- Carries the left front steered wheel of a 620 kg robot, ahead of its body. One wheel may take 3 kN.
- Datum: steering axis; u forward, v outward, mm.
- Body: bulkhead face at u −178, v up to 67. A 6 mm body wall stands on top through (−178, 64), (−118, 64), (−28, −26), and on towards (−28, −138).
- Below: slewing ring, spigot Ø30, four M8 on Ø66 at 0° and 90°. Its Ø156 gear turns 2 mm under the plate.
- Above: steering gearmotor at (−81.4, −47), pilot Ø50, four M5 on Ø70 at 45°, 117 tall. Its fitted pinion has a Ø28 hub in the plate and Ø40 teeth below. The deck is 127 above the plate, and the motor must come out with the deck on.
- M4 points: slip ring (17.7, ±17.7); pinion guard (−116, −75), (−123, −63); scanner (95, 63), (51, 19); sensor cover (43, −66), (−13, −66), (34, 14); ranger, screwed from below, (89, −47), (89, −7).
- Indoor, dusty; 100 a year.

Everything mounts on two parallel faces, so this is one flat plate: 15 mm S235, laser-cut, with its holes drilled in a jig. It welds to the bulkhead and to the body wall.

At the bulkhead, 3 kN × 178 mm gives 534 N·m. The plate is 157 mm wide there, so its section modulus is 157 × 15² / 6 = 5,890 mm³ and the stress is 91 MPa, even without help from the wall.

The gearmotor has only 10 mm of headroom, too little to lift its pinion out. A 30 mm slot therefore runs from the motor's pilot hole to the inner edge. The Ø28 hub passes along it, and the motor slides out sideways. The wheel and its ring must come off first, since the ring's gear covers the motor's screw at (−57, −22). So must the pinion guard, which covers the screw at (−106, −72) and closes round the pinion.

The ring's M8 screws are countersunk from above and the motor's M5 screws from below, which leaves both faces flat. The guard, slip ring, scanner and sensor cover use M4 threads cut through the plate. The ranger has clearance holes, since its screws come from underneath.

CAD program (FreeCAD, mm):

```python
"""Front plate left.

Origin on the floor under the robot's middle, x to the rear, y to the right, z up.
The steering axis stands at x = -250, y = -230, so u = -250 - x and v = -230 - y.
"""

import math
import FreeCAD as App
import Part
from FreeCAD import Vector

WHEEL_X, WHEEL_Y = 250, 230
STEER_MODULE = 2
RING_TEETH = 76
STEER_TEETH = 18
RING_INNER_PCD = 66
RING_SPIGOT = 30
STEER_OFFSET, STEER_BEARING = STEER_MODULE * (RING_TEETH + STEER_TEETH) / 2, 30
STEER_HUB = (28, 13)
SERVO = {60: (50, 70, 5, 14, 30, 5), 80: (70, 90, 6, 19, 35, 6)}
PLATE_Z, PLATE_HALF = (230, 245), 310
BODY_HALF = 297
BODY_FRONT = -225
BODY_BEVEL = 92
FRONT_BULKHEAD_X = (-72, -60)
FRONT_PLATE_TIP, FRONT_PLATE_INNER = -381, 140
SENSOR_BOX_AT = (-293, WHEEL_Y)
RANGER_Y = -27
SCANNER_AT = (-30, 41)
CLEARANCE = {3: 3.4, 4: 4.5, 5: 5.5, 6: 6.6, 8: 9, 12: 13.5}


def both(half):
    return (-half, half)


def polar(r, angle, at=(0, 0)):
    return (at[0] + r * math.cos(math.radians(angle)), at[1] + r * math.sin(math.radians(angle)))


def bolt_circle(d, count, start=0, at=(0, 0)):
    return [polar(d / 2, start + 360 * k / count, at) for k in range(count)]


def grid(first, second):
    return [(a, b) for a in first for b in second]


def moved(points, by):
    return [(a + by[0], b + by[1]) for a, b in points]


def placed(frame, points):
    """Points carried along with a frame."""
    places = [frame.multVec(Vector(x, y, 0)) for x, y in points]
    return [(p.x, p.y) for p in places]


def drill(points, d):
    """Cylinders right through the plate."""
    return [Part.makeCylinder(d / 2, PLATE_Z[1] - PLATE_Z[0], Vector(x, y, PLATE_Z[0])) for x, y in points]


def clearance(points, m):
    return drill(points, CLEARANCE[m])


def tap(points, m):
    return drill(points, m)


def countersink(way, points, m):
    """Clearance holes with their heads sunk into the face that looks along way."""
    small, large = CLEARANCE[m] / 2, 1.12 * m
    level = PLATE_Z[1] if way == "+z" else PLATE_Z[0]
    inward = Vector(0, 0, -1 if way == "+z" else 1)
    heads = [Part.makeCone(large, small, large - small, Vector(x, y, level), inward) for x, y in points]
    return clearance(points, m) + heads


RING_INNER_HOLES = bolt_circle(RING_INNER_PCD, 4)
SLIP_RING_SCREWS = [polar(25, a) for a in both(45)]
PINION_GUARD_SCREWS = grid([44], both(7))
SENSOR_BOX_SCREWS, SCANNER_SCREWS = grid((0, 56), [-66]) + [(9, 14)], [(-22, -22), (22, 22)]
RANGER_SCREWS = grid([-46], both(20))


def servo_screws(size, at=(0, 0)):
    return bolt_circle(SERVO[size][1], 4, 45, at)


def steering_axis(fore, side):
    return (fore * WHEEL_X, side * WHEEL_Y)


def pinion_bearing(fore, side):
    """The direction from a steering axis to its pinion."""
    return 90 + fore * (90 + side * STEER_BEARING)


def pinion_axis(fore, side):
    return polar(STEER_OFFSET, pinion_bearing(fore, side), steering_axis(fore, side))


def pinion_frame(fore, side):
    """On the floor under a steering pinion, with x pointing away from its slewing gear."""
    return App.Placement(Vector(*pinion_axis(fore, side), 0), App.Rotation(Vector(0, 0, 1), pinion_bearing(fore, side)))


def in_sensor_box(side, points):
    """Places in the sensor box on that side, seen from above."""
    return [(SENSOR_BOX_AT[0] + x, side * (SENSOR_BOX_AT[1] + y)) for x, y in points]


def module_frame(fore, side):
    """On the floor under a steering axis, with x pointing away from the robot's middle."""
    return App.Placement(Vector(*steering_axis(fore, side), 0), App.Rotation(Vector(0, 0, 1), 90 - 90 * fore))


def steering_holes(fore, side):
    """What a wheel plate has for one slewing ring and its gearmotor."""
    holes = drill([steering_axis(fore, side)], RING_SPIGOT + 0.4)
    holes += drill([pinion_axis(fore, side)], SERVO[60][0] + 0.4)
    holes += countersink("+z", moved(RING_INNER_HOLES, steering_axis(fore, side)), 8)
    holes += countersink("-z", servo_screws(60, pinion_axis(fore, side)), 5)
    holes += tap(placed(pinion_frame(fore, side), PINION_GUARD_SCREWS), 4)
    holes += tap(placed(module_frame(fore, side), SLIP_RING_SCREWS), 4)
    return holes


side = -1

motor_at, (ranger_at, scanner_at) = pinion_axis(-1, side), in_sensor_box(side, [(0, RANGER_Y), SCANNER_AT])
edge = [(FRONT_PLATE_TIP, FRONT_PLATE_INNER), (FRONT_BULKHEAD_X[0], FRONT_PLATE_INNER), (FRONT_BULKHEAD_X[0], BODY_HALF),
        (BODY_FRONT + BODY_BEVEL, BODY_HALF), (-200, PLATE_HALF), (FRONT_PLATE_TIP, PLATE_HALF)]
t = PLATE_Z[1] - PLATE_Z[0]

points = [Vector(x, side * y, PLATE_Z[0]) for x, y in edge]
plate = Part.Face(Part.makePolygon(points + points[:1])).extrude(Vector(0, 0, t))

# The two upright edges at the tip are rounded
tip_edges = [e for e in plate.Edges
             if abs(e.CenterOfMass.x - FRONT_PLATE_TIP) < 0.01 and abs(e.CenterOfMass.z - sum(PLATE_Z) / 2) < 0.01]
plate = plate.makeFillet(25, tip_edges)

holes = steering_holes(-1, side)
slot = STEER_HUB[0] + 2
holes.append(Part.makeBox(slot, -motor_at[1], t, Vector(motor_at[0] - slot / 2, motor_at[1], PLATE_Z[0])))
holes += clearance(moved(RANGER_SCREWS, ranger_at), 4)
holes += tap(in_sensor_box(side, SENSOR_BOX_SCREWS) + moved(SCANNER_SCREWS, scanner_at), 4)

for hole in holes:
    plate = plate.cut(hole)

result = plate.removeSplitter()
Part.show(result)
```
